Design the left side plate of the elbow in a pH meter's electrode arm. Two such sides, 19.6 mm apart, hold the pivots of two parallelograms, and this one also anchors the brake.

Datum is the elbow axle on the inner face, x back and y up.
- Axle: a 5 mm sleeve nut with a knurl under its flat head, 10 mm across. It enters from outside and must not turn. Springs pull its head inward with 160 N, against a 10 mm friction washer.
- Arm pivots: 3 mm pins at (17, 0) and (0, 17), held firmly. The arm ends turn within 7.5 mm of them, across the whole gap.
- Brake plate: 0.76 mm thick, centred 9.8 mm in from the inner face. It turns freely on the axle and has a 4.2 mm hole 15.5 mm out, at 45° between the pins. Hold it there against up to 350 N mm.

Hands, splashes and 70% ethanol touch the outside. Make 3,000 a year.

Three jobs meet in this part: spacing the pivots, gripping the axle and holding the brake plate. I mould them as one piece in PA6-GF30, which is stiff enough for the pins and the brake. All features point along one pull, so the mould needs no slides.

The plate is 31 x 31 mm and 2.5 mm thick. Its 3 mm holes grip the pins, with at least 5 mm of material out to the edge.

A disc 20 mm across adds 1.5 mm outside the axle hole, so the axle is held over 4 mm instead of 2.5 mm. The axle's head bears on it with 160 N over 59 mm², or 2.7 MPa.

A peg at 45° passes through the brake plate and ends 11.8 mm from the inner face. The brake loads it with 350 / 15.5 = 23 N. At 9.8 mm from the face that bends the 4.2 mm root to about 30 MPa, which this material bears. The peg tapers for release and is just under 4 mm thick at the plate.

The model, in FreeCAD:

```python
"""Left cheek. z = 0 is the plate's outer face and z points inward, so the brief's datum on the inner face is at z = 2.5."""

import FreeCAD as App
import Part
from FreeCAD import Vector

WALL = 2.5
PIVOTS = 17
FORK = 19.6
EAR_R = 5.5
PIN_D = 3
PEG_D = 4
PEG_R = 15.5
CHEEK_EDGE, DISC_D, DISC_T, DISC_OFF = 23.5, 20, 1.5, 3
AXLE_D = 5
DIAGONAL = App.Rotation(Vector(0, 0, 1), 45)


def cheek_plate():
    near, far = DISC_OFF - DISC_D / 2 - 0.5, CHEEK_EDGE
    plate = Part.makeBox(far - near, far - near, WALL, Vector(near, near, 0))
    for x, y, radius in [(near, near, DISC_D / 2 + 0.5), (far, near, EAR_R), (far, far, PIVOTS), (near, far, EAR_R)]:
        middle = Vector(x, y, WALL / 2)
        corner = [e for e in plate.Edges if e.CenterOfMass.distanceToPoint(middle) < 0.001]
        plate = plate.makeFillet(radius, corner)
    for x, y in [(PIVOTS, 0), (0, PIVOTS)]:
        plate = plate.cut(Part.makeCylinder(PIN_D / 2, WALL + 2, Vector(x, y, -1)))
    return plate


disc = Part.makeCone(DISC_D / 2 - 0.5, DISC_D / 2, DISC_T, Vector(DISC_OFF, DISC_OFF, -DISC_T))
axle = Part.makeCylinder(AXLE_D / 2, DISC_T + WALL + 2, Vector(0, 0, -DISC_T - 1))
peg = Part.makeCone(
    PEG_D / 2 + 0.1, PEG_D / 2 - 0.03, FORK / 2 + 2, DIAGONAL.multVec(Vector(PEG_R, 0, WALL))
)

cheek = cheek_plate().fuse(disc).cut(axle).fuse(peg).removeSplitter()

result = cheek
Part.show(result)
```
